Cover for the back of a crane's carriage, in full view of the players. Axes: x from the middle, y rearward from the frame's front face, z up from the wheel axles.

The frame's sides are at x = ±39.2 mm, with M3 nuts at y = 28, z = -42 and -66. Its underside is at z = -76. Motors reach y = 56, and a wall stands at y = 63.5 at the end of travel. A front cover ends at y = -10.3.

The carriage's wheels roll on an 8 mm rod centred at y = 30.2, z = -14. Their rims reach 2.5 mm down beside it, and the cover must keep them from lifting off. A 5.5 mm cable enters from below at x = -26, y = 44, in a bush for a 10 mm hole.

The cover's sides are the end stops: 1.1 kg arrives at 84 mm/s. Two per machine, 600 a year.

It hides the motors, holds the carriage down and takes the end stops. An arriving carriage brings 0.5 x 1.1 x 0.084² = 4 mJ, so thin sheet will do. I use 0.8 mm stainless 304, bought mirror-polished, laser-cut and bent in its film so that it needs no finishing afterwards.

It is an open box, 80 mm wide, 58 high and 71 deep, from y = 61 forward to -10. That leaves 2.5 mm to the wall and 0.3 mm at the seam with the front cover. The sides lie flat on the frame, which backs them at the stops, and take four M3 screws in 3.4 mm holes.

The top flange is shorter, 35 mm, and ends level with the rod's front edge. It lies at z = -19, 1 mm under the rod, so the wheels can rise only 1 mm of their 2.5 mm rims. The floor has the 10 mm cable hole.

The model, in build123d:

```python
"""Rear cover."""

import math
from build123d import *

T = 1.2  # cabinet sheet; every bend's inside radius is one thickness
PLATE = 2.0  # gantry plates, lugs and decks
SKIN = 0.8  # polished covers
M3_CLEAR = 3.4
GROMMET_HOLE = 10
GEAR_GAP = 1.2
ROD = 8
WHEEL_W = 10
BOX_X, BOX_Y, BOX_SEAM, BOX_TOP, FRAME_Z = 40, (-35, 61), -10, -19, (-76, 12)
POST_L = 20
BACK_Y = 2 * PLATE + POST_L
ROD_Y = (-27, BACK_Y + GEAR_GAP + WHEEL_W / 2)
SIDE_SCREWS = [(28, -42), (28, -66)]
CABLE_HOLE = (-26, 44)
X = Vector(1, 0, 0)
Z = Vector(0, 0, 1)
CUT = Mode.SUBTRACT


def front(y):
    """Sketch plane in x and z; a sheet on it grows toward the player."""
    return Plane.XZ.offset(-y)


def fold(plane, edge, at, lo, hi, angle, t=T, r=None):
    """Bends the sheet's N, E, S or W edge toward the plane's normal, and gives the plane of what follows: y runs on from the bend."""
    r = r or t
    out = {"N": plane.y_dir, "E": plane.x_dir, "S": -plane.y_dir, "W": -plane.x_dir}[edge]
    root = Plane(plane.origin + out * (at if edge in "NE" else -at), out.cross(plane.z_dir), plane.z_dir)
    lo, hi = (lo, hi) if edge in "NW" else (-hi, -lo)
    section = Face(Wire.make_polygon([root.from_local_coords(p) for p in ((lo, 0, 0), (hi, 0, 0), (hi, 0, t), (lo, 0, t))]))
    lift = t + r if angle > 0 else -r
    revolve(section, Axis(root.from_local_coords((0, 0, lift)), root.x_dir * math.copysign(1, angle)), abs(angle))
    return Plane(root.location * Location((0, 0, lift), (angle, 0, 0)) * Location((0, 0, -lift)))


def flange(plane, edge, at, lo, hi, angle, leg, t=T, r=None):
    """A bend and the straight leg after it."""
    after = fold(plane, edge, at, lo, hi, angle, t, r)
    middle = (lo + hi) / 2 * (1 if edge in "NW" else -1)
    extrude(after.location * Face.make_rect(hi - lo, leg).moved(Location((middle, leg / 2))), t, dir=after.z_dir)
    return after


def drill(points, axis, d, depth=10, mode=CUT):
    """Round holes (or bosses), each centred on its point."""
    with Locations(*[Plane(p, z_dir=axis).location for p in points]):
        Cylinder(d / 2, depth, mode=mode)


def cover_flanges(face, way, deep, top):
    """The four walls of a carriage cover; the top passes close under a cross rod and keeps the wheels on it."""
    x, z0, z1 = BOX_X - 2 * SKIN, FRAME_Z[0] + SKIN, BOX_TOP - 2 * SKIN
    extrude(face.location * Face.make_rect(2 * x, z1 - z0).moved(Location((0, (z0 + z1) / 2))), SKIN, dir=face.z_dir)
    flange(face, "N", z1, -x, x, way * 90, top - 2 * SKIN, SKIN)
    for edge, at, lo, hi in (("S", z0, -x, x), ("W", -x, z0, z1), ("E", x, z0, z1)):
        flange(face, edge, at, lo, hi, way * 90, deep - 2 * SKIN, SKIN)


with BuildPart() as part:
    cover_flanges(front(BOX_Y[1]), 1, BOX_Y[1] - BOX_SEAM, BOX_Y[1] - ROD_Y[1] + ROD / 2)
    drill([(way * BOX_X, *p) for way in (-1, 1) for p in SIDE_SCREWS], X, M3_CLEAR)
    drill([(*CABLE_HOLE, FRAME_Z[0])], Z, GROMMET_HOLE)

result = part.part
```
